Every shock absorber on our six-wheeled model needs a lower seat for its coil spring, 1,200 a year. The seat slides over the 3 mm shock rod and rests on the end of the lower eye's shank, 5.5 mm across; on top of it stand the spring, 11.8 mm outside with 0.8 mm wire, and inside that a rubber bump ring, 7 mm outside and 2 mm thick. The spring presses with up to 7 N and a hard landing puts 43 N through the ring, in grit and water, and each millimetre of height under the spring and ring is lost from the stroke.

Height is what matters here, so the flange is only 1 mm thick. It is 12.5 mm across, just over the spring's 11.8 mm.

A collar on top, 10 mm outside and 0.8 mm high, centres the spring, whose inside is 10.2 mm. A chamfer leads the coil on. Within the collar a 7.5 mm well keeps the 7 mm bump ring in place, and because its floor is level with the flange, the ring costs no extra height. The landing load passes from the ring almost straight down into the 5.5 mm shank, so the thin flange carries little more than the spring.

The bore is 3.1 mm, free on the 3 mm rod; the spring itself holds the cup against the shank. All features lie round one axis, so it is turned from 6061 bar in one chucking and tumbled. Plastic would serve for the spring but could creep under a 1 mm flange.

The model, in FreeCAD:

```python
"""Spring cup."""

import FreeCAD as App
import Part
from FreeCAD import Vector

EDGE = 0.3  # lead-in chamfer
SPRING_D = 11.8
CUP_T = 1
CUP_SPIGOT = 0.8
CUP_WELL = 7.5


def half_section(points):
    """The face of a turned piece, from (diameter, z) points."""
    section = [Vector(d / 2, 0, z) for d, z in points]
    return Part.Face(Part.makePolygon(section + section[:1]))


def low_end(d, z, edge=EDGE):
    return [(d - 2 * edge, z), (d, z + edge)]


def high_end(d, z, edge=EDGE):
    return [(d, z - edge), (d - 2 * edge, z)]


cup = half_section([(3.1, 0), *low_end(SPRING_D + 0.7, 0), (SPRING_D + 0.7, CUP_T), (10, CUP_T), *high_end(10, CUP_T + CUP_SPIGOT),
                    (CUP_WELL, CUP_T + CUP_SPIGOT), (CUP_WELL, CUP_T), (3.1, CUP_T)]).revolve(Vector(0, 0, 0), Vector(0, 0, 1), 360)

result = cup
Part.show(result)
```
